Background: a cargo hook hangs on a round steel bar between two beams under a drone. Something must keep it centred when the load swings.

- The bar is 24.96 mm in diameter and runs across the aircraft.
- Measured along the bar from the hook's middle, the hook's flat side is at 20 mm and the beam's inner face at 85 mm. The other side is the same.
- The beam is a 6061-T6 box section, 60 mm tall, with 3 mm walls and a 25 mm hole for the bar.
- With 2.5 times the slung load swinging out by 30°, the hook pushes sideways with 4.9 kN.
- It hangs in bucket spray and dust.
- 60 pieces a year.

The job is plain compression between two flat faces, so a turned 6061-T6 tube with a collar at one end does it, 65 mm long to fill the gap from hook to beam. Aluminium keeps it light and, left bare, stands the spray.

The bore is 25.5 mm. That leaves about 0.5 mm on the bar, so the spacer slides on by hand even when the bar is dirty, and it carries no part of the hook's weight.

The outside is 34 mm, which gives a 4.25 mm wall. Edges are chamfered 0.5 mm, so the end face at the hook runs from 26.5 to 33 mm, or 304 mm². At 4.9 kN it presses with 16 MPa, low enough not to mark the hook.

At the beam the same plain end would bend the wall, which is 3 mm thick with nothing behind it. Taken as a strip 54 mm wide and 54 mm tall, held at top and bottom and pushed over its middle 33 mm, the wall would see 29 N m, or about 360 MPa, where 6061-T6 yields at 240 MPa. So the spacer has a collar at the beam's end, 56 mm in diameter and 10 mm thick, within the same 65 mm.

The beam's corners are rounded by 4.5 mm, which leaves a flat 51 mm tall. The collar covers its full height, to within 1.5 mm of the beam's top and bottom walls, and is still 20 mm wide there. Over three times as thick as the beam's wall, it hardly bends, so it pushes at those two edges. Each takes 2.45 kN at 1.5 mm, which is 3.7 N m on a strip 20 mm wide, or about 120 MPa: half the yield.

The collar clears the sheet under the beam by 2 mm. It must face the beam, as the spacer would also slide on the wrong way round.

CAD program (build123d, mm):

```python
"""Hook spacer."""

from build123d import *

def stepped(z, *steps, lead=0.5, inside=False):
    """A profile of (radius, z) from z upward through (diameter, end) steps, with a lead-in on each edge that a mate slides over."""
    sign = -1 if inside else 1
    sizes = [sign * d for d, _ in steps]
    points = []
    for k, (d, end) in enumerate(steps):
        clear = [(sizes[k] - max(side)) / 2 if side else lead for side in (sizes[:k], sizes[k + 1:])]
        below, above = (min(lead, c) if c > 0.25 else 0 for c in clear)
        points += [(d / 2 - sign * below, z), (d / 2, z + below)] if below else [(d / 2, z)]
        points += [(d / 2, end - above), (d / 2 - sign * above, end)] if above else [(d / 2, end)]
        z = end
    return [p for p, q in zip(points, points[1:] + [None]) if p != q]


def turned(outside, bore=()):
    """The solid between an outside and a bore, about z."""
    low, high = outside[0][1], outside[-1][1]
    inner = [(0, low), (0, high)]
    if bore:
        inner = [(0, low), (0, bore[0][1])] * (bore[0][1] > low) + list(bore) + [(0, bore[-1][1]), (0, high)] * (bore[-1][1] < high)
    with BuildPart() as part:
        with BuildSketch(Plane.XZ):
            Polygon(*outside, *inner[::-1], align=None)
        revolve()
    return part.part


POST_Y = 100
KEEL_W = 30
HOOK_BAR_D = 25
HOOK_W = 40
SPACER_COLLAR = (56, 10)  # across and along: it pushes near the beam's top and bottom walls, as the middle of its side would bend
HOOK_SPACER = stepped(HOOK_W / 2, (34, POST_Y - KEEL_W / 2 - SPACER_COLLAR[1]), (SPACER_COLLAR[0], POST_Y - KEEL_W / 2)), stepped(HOOK_W / 2, (HOOK_BAR_D + 0.5, POST_Y - KEEL_W / 2), inside=True)

result = turned(*HOOK_SPACER)
```
